- One of four legs under a 25 kg spraying drone, leaning 20° outward. One part should serve all four corners.
- Distances run up the leg from its seat in the foot fitting. All fittings clamp with 20.1 mm bores.
- Foot fitting: grips 0 to 26 mm; M3 locating screw at 8 mm, outboard side.
- Cross-tube fitting: centred at 109.3 mm. Seen from outboard, its locating screw is on the left on two legs and on the right on the others.
- Tank bracket: centred at 326.4 mm, locating screw on the right.
- Top socket: mouth at 356.5 mm, seat at 396 mm.
- Worst load: a hard landing on a slippery floor, 610 N straight up at the foot, acting 126 mm sideways of the socket's mouth.
- Fertiliser, mud, daily rinsing. A bent leg is replaced with hand tools.
- 1,600 a year.

The landing bends the leg by 610 N x 126 mm = 77 N m at the socket's mouth. A 20 mm tube with a 0.8 mm wall has a section modulus of 223 mm³, so it sees 345 MPa. 7075-T6 yields near 500 MPa and holds; 6061-T6, near 275 MPa, would stay bent.

So the leg is drawn 7075 tube, sawn to 396 mm between the two seats, drilled in a jig and anodised against fertiliser.

The locating screws need 3.1 mm holes, each through one wall only. The bracket's hole, close to the highest stress, and the cross tube's holes lie on the leg's sides, where this bending stress is nil. The foot's hole faces outboard, but there the moment is small. At 109.3 mm I drill both sides, so the same leg fits every corner and the firm stocks one spare.

The model, in CadQuery:

```python
"""Leg, drawn lying down: x runs up it from its seat in the foot fitting, -z faces outboard, and +y is on the right as seen from outboard."""

import math
import cadquery as cq

LOCATE_HOLE = 3.1                # in the tube, for the tip of a locating screw
SMALL_D = 20
GEAR_WALL = 0.8
SLEEVE_D = 32
SPLAY = 20
LEG_LEN = 396
SKID_Z, SIDE_Z, BRACKET_Z = SLEEVE_D / 2, 130, 334
TEE_FLOOR = 12
TEE_LOCATE = 20
X, Y, Z = cq.Vector(1, 0, 0), cq.Vector(0, 1, 0), cq.Vector(0, 0, 1)


def cos(angle):
    return math.cos(math.radians(angle))


def up_leg(z):
    return (z - SKID_Z) / cos(SPLAY) - TEE_FLOOR


TEE_STATION = TEE_LOCATE - TEE_FLOOR
LEG_HOLES = [(TEE_STATION, -Z), (up_leg(SIDE_Z), Y), (up_leg(SIDE_Z), -Y), (up_leg(BRACKET_Z), Y)]
d = SMALL_D
wall = GEAR_WALL
length = LEG_LEN
locating = LEG_HOLES

tube = cq.Workplane("YZ").circle(d / 2).circle(d / 2 - wall).extrude(length)
for x, side in locating:
    plane = cq.Plane(origin=(x, 0, 0), xDir=X, normal=side)
    tube = tube.cut(cq.Workplane(plane).circle(LOCATE_HOLE / 2).extrude(d))

result = tube
```
